A ring is needed to seal a steel ball against the outlet of a hydraulic valve, two per valve, 40,000 a year.

It sits in a steel cup 18 mm in diameter and 4 mm deep with a 10 mm hole through its floor. Take the cup floor as datum: the ball, 22.08 mm in diameter and chromed, has its centre 12 mm in front of it. Nothing adjusts that distance at assembly, and it can be 0.05 mm out either way. The ring must stay in the cup while the cup is screwed into place.

The ball turns 90 degrees against it by hand. It must seal from almost no pressure up to 400 bar, when the ball presses on it with 5.8 kN. Keep the 10 mm passage clear. The oil is mineral, from -20 to 80 °C.

The ring has to give by a few hundredths of a millimetre at low pressure, yet carry 5.8 kN. Acetal slides well on chrome and is stiff enough, and turning from rod gives the finish that the sealing faces need.

The outside is 18.04 mm, a light press in the cup. At 4 mm long the ring lies wholly inside it, so the steel supports it all round.

The hollow has a 12 mm radius, wider than the ball's, so the ball meets the inner lip first, with 0.085 mm of squeeze. That leaves some even when the distance is 0.05 mm long. The back is dished 0.18 mm at the bore, so the lip can spring about the outer rim, which seals on the cup floor.

At full load the hollow's 111 mm² carries at least 52 MPa, and more at the lip, which will bed in. Life in hot oil needs a test.

The part in CadQuery (millimetres):

```python
"""Seat."""

import cadquery as cq
from math import sqrt

EDGE = 0.3
BORE = 10  # DN10
CUP_X = 8
BALL_D = 22
BALL_MOUTH = sqrt(BALL_D**2 - BORE**2) / 2
SEAT_D, SEAT_T, SEAT_PRESS = 18, 4, 0.04  # pressed into its cup before the cup is screwed into place
SEAT_BACK = CUP_X + SEAT_T
HOLLOW_R, SEAT_DISH = 12, 0.18  # the ball meets the lip first, and the dished back lets the lip spring
SEAT_SQUEEZE = 0.04  # on the bare 22 mm ball; with its chrome, 0.085
HOLLOW_Z = SEAT_BACK - BALL_MOUTH + SEAT_SQUEEZE + sqrt(HOLLOW_R**2 - BORE**2 / 4)  # its centre, from the seat's back


def turned(*points):
    """A solid of revolution about Z from its half section, as (radius, height)."""
    return cq.Workplane("XZ").polyline(points).close().revolve(360, (0, 0, 0), (0, 1, 0))


r = (SEAT_D + SEAT_PRESS) / 2
ring = turned((BORE / 2, SEAT_DISH), (r - EDGE, 0), (r, EDGE), (r, SEAT_T - EDGE), (r - EDGE, SEAT_T), (BORE / 2, SEAT_T))
seat = ring.cut(cq.Workplane("XY", origin=(0, 0, HOLLOW_Z)).sphere(HOLLOW_R))

result = seat
```
